- Upper skin of a crop-spraying drone's body. It joins the lower tub to a removable top cover and keeps out rain and wash water; the frame inside carries the flight loads.
- Datum: body centre line, x sideways, y aft, z up from the ground.
- It is bonded on the tub's flat flange at z 599. The flange's rounded outline runs through (±44, -283), (±94, -263), (±338, -102), (±337, 124), (±318, 178), (±110, 272). On each side, between y -86 and 86, the flange is cut away, and the shell is bonded on the top of the frame's aluminium shoulder instead, a wall 3 mm thick that also ends at z 599.
- The cover's rim runs through (±41, -263), (±88, -240), (±288, -96), (±301, 132), (±282, 170), (±105, 240). Its plane passes z 631 at y 0 and rises 2.5° aft. Under it lies an 8 mm foam strip, squeezed to 1.9 mm.
- A battery 166 wide, its top at z 635, slides in from behind. A flat tail frame closes the body at y 254.
- With the cover off, hands must reach the electrics.
- 300 a year.

This is a large, shallow skin with no flight load, wanted 300 times a year, so I vacuum-form it in PC-ABS over a raised tool and route the hatch. The finished wall is 1 mm.

The skin ends below in a plain cut edge: a flange turned inward would lock it on the tool, and one turned outward would overhang the tub's. The edge alone would glue only 1 mm of width, too narrow to hold and seal along a routed edge. So a fillet of adhesive is run all round the inside through the hatch, 4 mm up the skin and 4 mm across the flange; on the shoulders it laps over their inner edge. The skin's back edge meets the tail frame just as narrowly and gets the same fillet, except above the battery, where only 3 mm of frame shows below the skin; there the tube described below makes the joint. The frame also stops short of the skin at each side, which leaves a gap up to 5 mm wide from z 599 to 612, open to the rain. Both gaps are filled with the same adhesive, against tape.

The sides lean inward all the way up, by about 3° near the flange and much more above, so the sheet comes off the tool. They end in a flat ledge parallel to the cover's rim. The ledge is 14 mm wide, from 4 mm outside the cover's outline to 10 mm inside it, and deeper at the back. That leaves 3 mm on each side of the 8 mm foam for scatter in forming and sticking. Everything inside the ledge is cut away, which gives the widest hatch the seal allows.

At the back the ledge runs on flat to the tail frame, 24 mm deep in all, so the foam lies unbroken above the battery and no rain gets in behind it. The pack slides in 3 mm below the ledge. If the skin fell away 4 mm behind the cover's outline, as it does elsewhere, its inside would come down to z 627 at the tail frame, 8 mm below the pack's top, and it would need a notch 173 mm wide. That would leave the ledge as a strip 13 mm wide and 1 mm thick, free along both edges for 173 mm. With E = 2,300 N/mm² and its ends held, a foam load of only 0.05 N/mm would bend it by 0.05 × 173⁴ / (384 × 2,300 × 1.08) = 47 mm, so it would give way instead of squeezing the foam. Behind it the notch would also lie open to the rain for 11 mm, as far as the tail frame.

Held only at the tail frame, 17 mm behind the middle of the foam, the deeper ledge would still yield. The same load would bend it by 0.05 × 17³ / (3 × 2,300 × 0.083) = 0.4 mm, over a third of the 1.1 mm by which the foam is squeezed, and foam can press ten times as hard. So an anodised aluminium tube, 10 × 10 × 1 mm and 190 mm long, is bonded on the ledge behind the foam, centred, and against the tail frame, which stands to z 651. With I = 492 mm⁴ and its ends free to turn, it bends at ten times that load by 5 × 0.5 × 190⁴ / (384 × 70,000 × 492) = 0.25 mm. In front of it the ledge reaches only 7 mm to the middle of the foam, as on the other sides. Adhesive closes the tube's ends and fills the wedge under them, where the skin falls away. It also fills the gap behind the tube, which stands square on the sloping ledge and so leans about 0.5 mm away from the tail frame at its top.

The model below is the shell alone. The tube and the adhesive are added at assembly.

The model, in build123d:

```python
"""Upper shell."""

import math
from functools import cache
from build123d import *

SUB, CUT_TO = Mode.SUBTRACT, Mode.INTERSECT
seam_z = 599
tail_y = 254
deck_skin, glue_line = 1, 0.1
deck_plan = [(44, -283, 90), (94, -263, 40), (338, -102, 14), (337, 124, 40), (318, 178, 24), (110, 272, 40)]
cover_plan = [(41, -263, 80), (88, -240, 40), (288, -96, 24), (301, 132, 30), (282, 170, 22), (105, 240, 40)]
cover_z = 631
cover_rake = 2.5
gasket_h = 1.9
ledge_reach = [4] * 5 + [16] + [4] * 6  # how far the ledge runs out past each side of the cover; at the back it passes over the battery to the tail frame


def whole(half):
    """A symmetric outline from its +x half."""
    return [*half, *[(-p[0], *p[1:]) for p in half[::-1]]]


def outline(points, inset=0, least=0.4):
    """A face through corners (x, y) or (x, y, radius), its sides moved in by inset: one size, or one for each side. No radius shrinks below least."""
    count, corners = len(points), [Vector(*p[:2]) for p in points]
    turn = math.copysign(1, sum(a.cross(b).Z for a, b in zip(corners, corners[1:] + corners[:1])))
    insets = inset if isinstance(inset, list) else [inset] * count
    ways = [(b - a).normalized() for a, b in zip(corners, corners[1:] + corners[:1])]
    edges, ends = [], []
    for k, (corner, after) in enumerate(zip(corners, ways)):
        before = ways[k - 1]
        bend = before.cross(after).Z
        corner += (after * insets[k - 1] - before * insets[k]) * (turn / bend)
        if len(points[k]) < 3:
            ends.append((corner, corner))
            continue
        r = max(points[k][2] - math.copysign(1, bend * turn) * min(insets[k - 1], insets[k]), least)
        half = math.acos(before.dot(after)) / 2
        ends.append((corner - before * (r * math.tan(half)), corner + after * (r * math.tan(half))))
        edges.append(Edge.make_three_point_arc(ends[k][0], corner + (after - before).normalized() * (r / math.cos(half) - r), ends[k][1]))
    edges += [Edge.make_line(a[1], b[0]) for a, b in zip(ends, ends[1:] + ends[:1])]
    return Face(Wire(edges))


def level(face, z):
    return face.moved(Location((0, 0, z)))


def joined(faces):
    return Solid.make_loft([f.outer_wire() for f in faces], ruled=True)


def slab(xs, ys, zs):
    low = [min(v) for v in (xs, ys, zs)]
    return Solid.make_box(*[abs(v[1] - v[0]) for v in (xs, ys, zs)], Plane(low))


cover_place = Pos(0, 0, cover_z) * Rot(cover_rake, 0, 0)


@cache
def deck_body(inset=0):
    ledge = cover_place * level(outline(whole(cover_plan), [inset / 2 - reach for reach in ledge_reach]), -gasket_h - inset)
    return joined([level(outline(whole(deck_plan), inset - 0.6), seam_z - 10), level(outline(whole(deck_plan), inset + 0.5), seam_z + 9 - inset / 2), ledge])


def deck_opening():
    """The hatch under the top cover."""
    return outline(whole(cover_plan), 10)


@cache
def make_upper_shell():
    """A bought aluminium tube, bonded on at assembly, stiffens the ledge above the battery."""
    with BuildPart() as shell:
        add(deck_body())
        add(deck_body(deck_skin), mode=SUB)
        add(slab((-400, 400), (-400, tail_y - glue_line), (seam_z + glue_line, 700)), mode=CUT_TO)
        extrude(level(deck_opening(), seam_z), 80, dir=(0, 0, 1), mode=SUB)
    return shell.part


result = make_upper_shell()
```
